Water that leaks in the service bay of our wafer grinder must be caught and noticed before it reaches the clean-room floor. Please design the tray, 40 a year.

It lies on the level top of the base frame. Measure from the frame's rear end and the machine's middle. Posts leave 700 mm between them, and the seats of the machine bed begin 370 mm ahead of the rear end. The bed and a mounting plate reach down to 25 mm over the frame.

Leaks come from hose unions up to 322 mm ahead of the rear end, from a vacuum pump, and from drain connectors at the rear. The last of these, for the pump's discharge, takes its hose 8 mm behind the frame's rear end, and the cabinet's rear panel stands 18.5 mm behind that end. The water is deionised or carries silicon slurry. The pump's four rubber mounts, 25 mm across, stand in the tray, and their M6 studs go on into the frame at 170 mm to each side, 62 and 258 mm ahead of the rear end. A leak sensor 36 mm across stands on the floor. A nut holds it on an M4 stud, which is welded to the floor 135 mm to the right, seen from the front, and 233 mm ahead of the rear end.

The tray is to fill the space it has, because a drip beside it would go unnoticed. It measures 694 × 373 mm. That leaves 3 mm to each post, 5.5 mm to the rear panel and 10 mm to the bed's seats, and the front edge lies 38 mm ahead of the furthest union.

At the rear the tray reaches 13 mm past the frame, because of the pump's discharge hose. If it stopped 2 mm ahead of the frame's rear end, a drip from the end of that hose would fall 10 mm behind it. Now the hose ends 3.5 mm ahead of the rear wall's inner face.

The walls are 20 mm high and so end 5 mm lower than the bed and the plate. To the brim the tray holds 691 × 370 × 18.5 mm, about 4.7 L, which gives the sensor time to stop the machine.

I make it from 1.5 mm stainless 304, laser-cut and folded, which needs no tools. Deionised water would soon rust bare steel. The corners have reliefs for folding, so they are welded tight, and the tray is passivated afterwards. The sensor's stud, which the model leaves out, is welded on before that and must be stainless too.

The only holes in the floor are four of 6.6 mm for the pump's studs. Each lies under a 25 mm mount, which presses the sheet on the frame and covers the sealant round the stud.

The model, in build123d:

```python
"""Drip tray. Under the service plate with its unions, the pump and the drain outlets.
Origin: the middle of its underside, 173.5 ahead of the frame's rear end; y points to the rear."""

from build123d import *

def both(u, *vs):
    """A pattern that is symmetric about the middle: -u and +u at each v."""
    return [(side * u, v) for v in vs for side in (-1, 1)]


def around(centres, pattern):
    return [(a + u, b + v) for a, b in centres for u, v in pattern]


def span(size, middle=0):
    return middle - size / 2, middle + size / 2


DEPTH = 1700
SHEET = 1.5
PANEL_DEPTH = 20
CORNER_GAP = 0.3
FRAME_REAR = DEPTH - PANEL_DEPTH
PUMP_Y, PUMP_CROSS_Y = 1520, 1400  # the pump stands midway between this cross tube and the rear one
PUMP_RAIL_X = 170
CROSS_HOLE_Y = 22
PUMP_STANCE = PUMP_Y - PUMP_CROSS_Y - CROSS_HOLE_Y
TRAY_W = 694
TRAY_H = 20
DRIP_TRAY_Y = (1320, FRAME_REAR + 13)  # it reaches past the end of the pump's discharge hose
METRIC = {3: (0.5, 3.4, 5.5, 2.5), 4: (0.7, 4.5, 7, 3), 5: (0.8, 5.5, 8.5, 4), 6: (1, 6.6, 10, 5), 8: (1.25, 9, 13, 6),
          10: (1.5, 11, 16, 8), 12: (1.75, 13.5, 18, 10), 16: (2, 17.5, 24, 14)}
ADD, CUT, MIDDLE = Mode.ADD, Mode.SUBTRACT, [(0, 0)]
ACROSS = {"X": Plane.YZ, "Y": Plane.XZ, "Z": Plane.XY}
ALONG = {"X": Vector(1, 0, 0), "Y": Vector(0, 1, 0), "Z": Vector(0, 0, 1)}


def outline(points, r=0):
    with BuildSketch() as sketch:
        Polygon(*points, align=None)
        if r:
            fillet(sketch.vertices(), r)
    return sketch.sketch


def mirrored(half):
    """The corners of a symmetric outline, from those of its right half."""
    return half + [(-u, v) for u, v in reversed(half)]


def prism(sketch, a, b, axis="Z", mode=ADD):
    extrude(Pos(ALONG[axis] * min(a, b)) * (ACROSS[axis] * sketch), abs(b - a), dir=ALONG[axis], mode=mode)


def pad(size, a, b, at=MIDDLE, axis="Z", r=0, mode=ADD):
    """Rectangles of one size, with corner radius r."""
    with BuildSketch() as sketch:
        with Locations(*at):
            RectangleRounded(*size, r) if r else Rectangle(*size)
    prism(sketch.sketch, a, b, axis, mode)


def rod(d, a, b, at=MIDDLE, axis="Z", mode=ADD):
    with BuildSketch() as sketch:
        with Locations(*at):
            Circle(d / 2)
    prism(sketch.sketch, a, b, axis, mode)


def hole(d, a, b, at=MIDDLE, axis="Z"):
    rod(d, a, b, at, axis, CUT)


def clearance(m, a, b, at=MIDDLE, axis="Z"):
    hole(METRIC[m][1], a, b, at, axis)


def folded(points, t=SHEET, r=None):
    """The section of a folded sheet: the metal lies left of the path, and each bend has the inside radius r."""
    r, path = r or t, [Vector(*p) for p in points]
    ways = [(b - a).normalized() for a, b in zip(path, path[1:])]
    lefts = [Vector(-w.Y, w.X) for w in ways]
    other = [p + (a + b) * (t / (1 + a.dot(b))) for p, a, b in zip(path, [lefts[0], *lefts], [*lefts, lefts[-1]])]
    with BuildSketch() as section:
        Polygon(*path, *reversed(other), align=None)
        for k in range(1, len(path) - 1):
            outside, inside = (path[k], other[k]) if ways[k - 1].cross(ways[k]).Z > 0 else (other[k], path[k])
            fillet(section.vertices().sort_by_distance(inside)[0], r)
            fillet(section.vertices().sort_by_distance(outside)[0], r + t)
    return section.sketch


def tray(w, h, depth, t=SHEET, side_r=None, end_depth=None):
    """A sheet with its outer face on z = 0 and four flanges folded up. Above the corner reliefs they reach out to meet."""
    side_r, end_depth, short = side_r or 2 * t, end_depth or depth, t + CORNER_GAP
    prism(folded([(-w / 2, depth), (-w / 2, 0), (w / 2, 0), (w / 2, depth)], t, side_r - t), *span(h - 4 * t), "Y")
    prism(folded([(-h / 2, end_depth), (-h / 2, 0), (h / 2, 0), (h / 2, end_depth)], t), *span(w - 2 * side_r), "X")
    pad((t, h - 2 * short), side_r + t, depth, both((w - t) / 2, 0))
    end = outline(mirrored([(w / 2 - side_r, 3 * t), (w / 2 - short, side_r + t), (w / 2 - short, end_depth)]))
    for y in span(h - t):
        prism(end, *span(t, y), "Y")


ys = DRIP_TRAY_Y
holes = both(PUMP_RAIL_X, *span(2 * PUMP_STANCE, PUMP_Y))

with BuildPart() as part:
    tray(TRAY_W, ys[1] - ys[0], TRAY_H)
    clearance(6, 0, SHEET, around([(0, -sum(ys) / 2)], holes))

result = part.part
```
